- Closes a three-piston pump and holds its valves: six bought check-valve cartridges, 14.4 mm in diameter and 18 mm long, one inlet and one outlet per piston.
- Datum: its joint face with an aluminium housing, on the pump's axis, Y up.
- Pistons of 15 mm at 25 mm radius, at 30°, 150° and 270°, reach up to 15.7 mm past the face.
- A water seal, 22 mm outside, surrounds each piston from 3 to 8 mm past the face.
- Suction arrives through 6.5 mm holes at (±30, −10) and (0, −2). Pressurised water leaves at (15, 46) through a 5 mm hole with a 6 x 2 mm O-ring.
- Four M6 tapped holes in the housing at (±44, 19) and (±32, −34).
- 159 bar pulsing at 3,450 strokes a minute per piston; peaks of 210 bar; 200 hours.
- Outlet valves must be serviceable without removing the head. 50,000 a year.

Pulsing pressure is hard on porous metal, so the head is hot forged in CW617N brass, which is dense, resists water and machines fast. The dies part on the plane through the valves, and the sides are drafted from there.

Every passage is a straight drilling. For each piston, one 6.5 mm riser links inlet valve, chamber and outlet valve. An 8 mm gallery joins the three outlet pockets and is plugged at its open end. The outlet valves stand in a row under M18 caps, so they come out from above.

Around each cap's 19 mm seal bore the tower is 27 mm thick, which leaves 4 mm of wall and about 47 MPa of hoop stress at 159 bar.

Pressure lifts the head over a 22 mm seal and a 14.5 mm valve pocket per piston, 8.7 kN in all. With two pistons delivering, and 1.3 kN more at the O-ring of the 5 mm hole, the four M6 screws share nearly 19 kN, on average about 4.7 kN each. Class 12.9 screws can be preloaded well above that.

CAD program (CadQuery, mm):

```python
"""Pump head. Z runs along the pump's axis, away from the housing; the joint face lies at Z = 98, not at the origin."""

from math import cos, radians, sin, tan
import cadquery as cq

REAM, BORE, FLAT = "ream", "bore", "flat"
WAYS = {"-X": (-1, 0, 0), "+Y": (0, 1, 0), "-Z": (0, 0, -1)}
SIDES = (-1, 1)
M18 = (18, 1.5)
R_EIGHTH = (9.73, 0.907, 8.6)
SQUEEZED = 1.6
LEAD_IN = 1


def thread(size, length):
    return size[0], length, size[1]


def tapped(size, depth, drilled_to):
    core = size[2] if len(size) == 3 else size[0] - size[1]
    return [thread(size, depth), (round(core, 1) if core < 13 else round(core * 2) / 2, drilled_to)]


def cone(mouth, throat, start=0):
    """A 60 degree step of a hole."""
    return (mouth, throat), start + (mouth - throat) / 2 / tan(radians(30))


def seal_bore(d, start, depth, finish=REAM):
    """A bore with the lead-in that spares its seal."""
    return [cone(d + LEAD_IN, d, start), (d, depth, finish)]


def diameters(step):
    return step[0] if isinstance(step[0], tuple) else step[:1] * 2


def polar(radius, angle):
    return radius * cos(radians(angle)), radius * sin(radians(angle))


HEAD_Z = 98
VALVE_Z = 116
LUG_ANGLES = (30, 150, 270)
PISTON_CIRCLE = 25
PISTONS = [polar(PISTON_CIRCLE, angle) for angle in LUG_ANGLES]
SEAL_D = 22
GALLERY_Y = 46
TOP_Y = 70
TRANSFER_X = 15
PLUG_X = -72
INLET_VALVES, OUTLET_VALVES = [(-30, -10), (0, -2), (30, -10)], (-30, 0, 30)
VALVE_D, VALVE_L, VALVE_FLOOR, FEED_D, TOWER_D = 14.5, 18, 30, 6.5, 27
HEAD_SCREWS, HEAD_GRIP = [(side * x, y) for side in SIDES for x, y in ((44, 19), (32, -34))], 22
HEAD_OUTLINES = [[(41, -43, 9), (54, 28, 9)], [(12, -39, 8), (20, -22, 6), (42, -20, 9), (42, 0, 8), (35, 9, 6), (35, 34, 4)]]  # halves of plate and pad
CAP_PORT = [*seal_bore(19, 0, 3.2), *tapped(M18, 13, 16)]
HEAD_HOLES = {
    "+Y": [("outlet valves", [(x, TOP_Y, VALVE_Z) for x in OUTLET_VALVES], [*CAP_PORT, (VALVE_D, TOP_Y - VALVE_FLOOR, FLAT)])],
    "-Z": [("chambers", [(x, y, HEAD_Z) for x, y in PISTONS], [*seal_bore(SEAL_D, 0, 8.2, BORE), (17, 20, FLAT)]),
           ("inlet valves", [(x, y, HEAD_Z) for x, y in INLET_VALVES], [(VALVE_D, VALVE_L, BORE)]),
           ("transfer", [(TRANSFER_X, GALLERY_Y, HEAD_Z)], [(10.2, SQUEEZED), (5, VALVE_Z - HEAD_Z)]),
           ("head screws", [(x, y, HEAD_Z) for x, y in HEAD_SCREWS], [(6.6, HEAD_GRIP + 1)])],
    "-X": [("plug", [(PLUG_X, GALLERY_Y, VALVE_Z)], tapped(R_EIGHTH, 10, OUTLET_VALVES[0] - PLUG_X))]}
HEAD_GALLERIES = {"+Y": [("riser", [(x, VALVE_FLOOR, VALVE_Z)], [(FEED_D, VALVE_FLOOR - y)]) for x, y in zip(OUTLET_VALVES, (-8, -21, -8))],
                  "-X": [("gallery", [(OUTLET_VALVES[0], GALLERY_Y, VALVE_Z)], [(8, 2 * OUTLET_VALVES[-1])])]}


def sketch(corners):
    """A polygon of corners (x, y, radius)."""
    points = [(x, y) for x, y, _ in corners]
    s = cq.Sketch().polygon([*points, points[0]])
    for x, y, radius in corners:
        s = s.reset().vertices(cq.selectors.NearestToPointSelector((x, y, 0))).fillet(radius)
    return s.reset()


def oblong(width, height, radius):
    return cq.Sketch().rect(width, height).vertices().fillet(radius).reset()


def drill(body, holes, point=140):
    """Cuts a table of holes; a last step without a finish ends in the drill's point."""
    for face, group in holes.items():
        for name, mouths, steps in group:
            wall = [(d / 2, -z) for step, before in zip(steps, [(0, 0), *steps]) for d, z in zip(diameters(step), (before[1], step[1]))]
            tip = wall[-1][1] - wall[-1][0] / tan(radians(point / 2)) * (len(steps[-1]) == 2)
            tool = (
                cq.Workplane("XZ")
                .polyline([(0, 0), *dict.fromkeys(wall), (0, tip)])
                .close()
                .revolve(360, (0, 0, 0), (0, 1, 0))
                .val()
            )
            for mouth in mouths:
                place = cq.Plane(origin=mouth, normal=WAYS[face]).location
                body = body.cut(cq.Workplane(obj=tool.moved(place)))
    return body


def head_forging():
    """Parted on the plane through its valves."""
    plate, pad = (sketch([*half, *((-x, y, r) for x, y, r in half[::-1])]) for half in HEAD_OUTLINES)
    lean = 1.2
    parting = cq.Workplane("XY", origin=(0, 0, VALVE_Z))

    upper = parting.placeSketch(plate).extrude(HEAD_Z + HEAD_GRIP - VALVE_Z, taper=3.5)
    lower = parting.placeSketch(plate).extrude(VALVE_Z - HEAD_Z, taper=3.5)
    transfer = (
        cq.Workplane("XY", origin=(TRANSFER_X, GALLERY_Y - 8, VALVE_Z))
        .placeSketch(oblong(20, 36, 9))
        .extrude(VALVE_Z - HEAD_Z, taper=3.5)
    )
    lower = lower.union(transfer).mirror("XY", (0, 0, VALVE_Z))
    raised = parting.placeSketch(pad).extrude(9, taper=5).faces(">Z").edges().fillet(2)

    towers = (
        cq.Workplane("XZ", origin=(0, TOP_Y, VALVE_Z))
        .placeSketch(oblong(2 * OUTLET_VALVES[-1] + TOWER_D + 1, TOWER_D, TOWER_D / 2 - 0.05))
        .extrude(TOP_Y - 20)
    )
    towers = towers.intersect(
        cq.Workplane("YZ")
        .polyline([(25, 100), (TOP_Y, 100), (TOP_Y, 132), (25 + lean, 132), (25, VALVE_Z)])
        .close()
        .extrude(50, both=True)
    )
    boss = cq.Workplane("YZ", origin=(PLUG_X, GALLERY_Y, VALVE_Z)).circle(20 / 2).extrude(42)

    return upper.union(lower).union(raised).union(towers).union(boss)


head = head_forging()
head = drill(head, HEAD_HOLES)
head = drill(head, HEAD_GALLERIES, 118)

result = head
```
